The outer end of each front wishbone swings on a hollow pin, four to a robot and 120 a year. From the inner face of the fork's far ear, the near ear begins at 56 mm and is 5 mm thick, with a 14 mm hole through which the pin is slid in. The far ear has a 10.3 mm hole for an M10 bolt, tightened to 25 N·m, which must clamp the pin to that ear alone and leave the fork unpinched. Two polymer bushes of 14 mm bore and 12 mm length rock on the pin, 0.3 mm inside each ear, and each may press on it with 1.5 kN. Water and grit get in.

For the bolt to clamp only the far ear, its head must land on the pin and not on the near ear. The tube is therefore 56 + 5 + 0.5 = 61.5 mm long and stands 0.5 mm proud.

The outside is 13.94 mm, ground, so that it slides in the near ear and runs in the bushes; the bore is 10.3 mm for the bolt. At 25 N·m the bolt pulls with about 12.5 kN. The fillet under an M10 head reaches up to 11.2 mm across, so on a sharp 10.3 mm bore the head couldn't seat flat. So that either end can take the head, both ends of the bore have 0.5 mm chamfers, to 11.3 mm. The end faces, less these and their 0.4 mm outer chamfers, have 35 mm² and see 354 MPa, so the bar has to be cold-drawn, with a yield strength of at least 400 MPa, not annealed. A bush load 8.8 mm from the ear's middle bends the tube with 13.2 N·m, or 71 MPa.

Stainless steel keeps the running surface from rusting, which would wear the bushes. 303 turns freely, and the part is a plain turned length.

The model, in CadQuery:

```python
"""Short pivot tube."""

import cadquery as cq

FORK_GAP = 56
ARM_PLATE = 5
TUBE_PROUD = 0.5
PIVOT_TUBE = (13.94, 10.3)
BORE_CHAMFER = 0.5  # clears the fillet under the bolt's head, up to 11.2 across; at both ends, so that either can take the head


def bushing(outside, bore, length, edge=0.4):
    """Half section of a plain ring with broken outer edges."""
    return [(bore, 0), (outside - 2 * edge, 0), (outside, edge), (outside, length - edge), (outside - 2 * edge, length), (bore, length)]


SHORT_TUBE = FORK_GAP + ARM_PLATE + TUBE_PROUD
bore = PIVOT_TUBE[1]
mouth = bore + 2 * BORE_CHAMFER
profile = [(bore, BORE_CHAMFER), (mouth, 0), *bushing(*PIVOT_TUBE, SHORT_TUBE)[1:-1], (mouth, SHORT_TUBE), (bore, SHORT_TUBE - BORE_CHAMFER)]

result = (
    cq.Workplane("XZ")
    .polyline([(d / 2, z) for d, z in profile])
    .close()
    .revolve(360, (0, 0, 0), (0, 1, 0))
)
```
